This is the cylindrical wall of the chamber in a top-loading steam autoclave of about 50 L. The datum is the underside of the sealing rim, where the wall's upper end joins it. The rim's bore is 370 mm and the wall must continue it without a step. A dished bottom of the same bore joins it 391 mm lower; it will be made to your wall thickness.

Seven bosses for valves and sensors have 15.8 mm spigots that go through the wall, centred 102.5 mm below the datum. Seen from above, they lie at 45, 59, 165, 195, 225, 298 and 315° anticlockwise from the front.

The inside meets water, ethanol and saturated steam at up to 134 °C and 0.255 MPa. The water test is at 1.5 times that, 0.38 MPa, and may leave no lasting deformation. We build 400 autoclaves a year, with one wall each.

The wall has to hold 0.38 MPa on test, meet rim and bottom at a 370 mm bore, and take seven spigots. I roll it from 3 mm stainless steel 304, which stands steam, water and ethanol, and weld one seam. At 400 a year that needs no tool of its own.

On test the plain wall sees 0.38 × 186.5 / 3 = 24 MPa. Beside a small hole this rises about 2.5 times, to 60 MPa, against a yield of about 200 MPa. So the ports need no reinforcing plates.

The ends are cut square: the upper one butts against the flat rim, the lower one against the bottom's edge, 391 mm away. The bore runs through smooth, with no ledge to hold water.

The port holes are 16 mm, which leaves 0.1 mm round each spigot. They are drilled after rolling, so that they come out round and point at the axis. Even the closest pair keeps about 29 mm of wall between the holes.

CAD program (CadQuery, mm):

```python
"""Shell, drawn where it stands in the autoclave: z = 0 is the floor, the rim's underside (the datum) is at z = 854.5.

The wall's axis is at x = 0, y = 25 and the front faces -Y. PORTS counts its angles from +X, so they are 90 less than those from the front.
"""

import cadquery as cq

DECK_T = 1.5
DECK_Z = 880
VY, BORE_R, WALL, SHELL_H = 25, 185, 3, 391
RIM_T = 22
BREAK_T = 2
RIM_Z = DECK_Z - DECK_T - BREAK_T - RIM_T
PORTS = {"gauge": -45, "spare": -31, "exhaust": -135, "safety": 135, "probe": 75, "vacuum": 105, "pressure": -152}
PORT_Z = 752
PORT_D = 16
BOSS_L = 24

part = (
    cq.Workplane("XY", origin=(0, 0, RIM_Z - SHELL_H))
    .circle(BORE_R + WALL)
    .circle(BORE_R)
    .extrude(SHELL_H)
)

port = cq.Workplane("YZ", origin=(BORE_R + WALL + BOSS_L, 0, PORT_Z)).circle(PORT_D / 2).extrude(-40)
for a in PORTS.values():
    part = part.cut(port.rotate((0, 0, 0), (0, 0, 1), a))

result = part.translate((0, VY, 0))
```
